- Returns cold propane vapour from a chiller's evaporator to the accumulator on its compressor.
- Datum: the centre of the accumulator's socket, at its mouth, facing up.
- The evaporator's socket faces right. Its mouth is 24 mm left of the datum, 72 mm behind and 51.5 mm above.
- Each socket takes 7.94 mm tube, 7 mm deep, for brazing.
- The evaporator is fixed. The accumulator shakes with the compressor, by 1 mm at most.
- Vapour down to −44 °C; 25 bar as the worst pressure.
- After brazing, a slit foam sleeve with a 6 mm wall is laid round the whole line.
- Room: an insulated coolant hose crosses 82 mm above the datum, then slants down past it, about 10 mm to the right.
- 600 needed each year.

This line has to give with the compressor, yet there is hardly any width for a loop. So the loop is flat. From the evaporator the tube turns into the vertical plane through the accumulator's axis and stays in it: down, up and down again, with a U between each pair of legs. With its foam it needs just 10 mm to each side of that plane.

That puts about 280 mm of tube between ends 98 mm apart, and the legs bend instead of the brazed joints.

The bends have a radius of 18 mm, a little over two diameters. Two Us of 36 mm make up the 72 mm between the sockets, front to back.

I choose soft copper with a 0.7 mm wall. Where a bend thins it to about 0.57 mm, 25 bar gives 2.5 MPa x 7.4 / (2 x 0.57) = 16 MPa, against some 200 MPa tensile strength.

The part in build123d (millimetres):

```python
"""Suction line. The brief's datum lies at (52, 236, 152); x points right, y to the rear and z up."""

import math
from build123d import *

PARTITION_X = -35
TUBE_D = 7.94
TUBE_WALL = 0.7
LOW_TUBE = 49.5
LAP = 7
ACCUMULATOR_X = 52
SOCKET_Z = 152
LOOP_Z = (115, 195)
SUCTION_R = 18
FOAM = 13
EVAPORATOR = (73, 191, 2 * FOAM)
EVAPORATOR_PORTS = (40, 154)
EVAPORATOR_AT = Plane.YZ.shift_origin((0, 328, LOW_TUBE + EVAPORATOR_PORTS[1] / 2)).offset(PARTITION_X + FOAM).location
GAS_STUB = 24
SIDES = (-1, 1)


def grid(place, dx, dy):
    return [place * Pos(i * dx / 2, j * dy / 2) for i in SIDES for j in SIDES]


GAS_IN, GAS_OUT, WATER_IN, WATER_OUT = [p.position for p in grid(EVAPORATOR_AT * Pos(0, 0, EVAPORATOR[2]), *EVAPORATOR_PORTS)]
SUCTION_LINE = [GAS_OUT + (GAS_STUB - LAP, 0, 0), *[(ACCUMULATOR_X, GAS_OUT.Y - legs * 2 * SUCTION_R, z) for legs, z in (
    (0, GAS_OUT.Z), (0, LOOP_Z[0]), (1, LOOP_Z[0]), (1, LOOP_Z[1]), (2, LOOP_Z[1]), (2, SOCKET_Z - LAP))]]


def route(corners, radius):
    """Straights through the corners with an arc at each; one radius, or one for each corner."""
    p = [Vector(c) for c in corners]
    edges, last = [], p[0]
    for a, b, c, r in zip(p, p[1:], p[2:], radius if isinstance(radius, list) else [radius] * len(p)):
        u, v = (b - a).normalized(), (c - b).normalized()
        back = r * math.tan(math.radians(u.get_angle(v)) / 2)
        if (b - u * back - last).length > 0.001:
            edges.append(Edge.make_line(last, b - u * back))
        last = b + v * back
        if r:
            edges.append(Edge.make_tangent_arc(b - u * back, u, last))
    return Wire(edges + [Edge.make_line(last, p[-1])])


def tube(path, d, bore):
    with BuildPart() as part:
        with BuildSketch(Plane(path @ 0, z_dir=path % 0)):
            Circle(d / 2)
            Circle(bore / 2, mode=Mode.SUBTRACT)
        sweep(path=path)
    return part.part


corners = SUCTION_LINE
d = TUBE_D
radius = SUCTION_R

result = tube(route(corners, radius), d, d - 2 * TUBE_WALL)
```
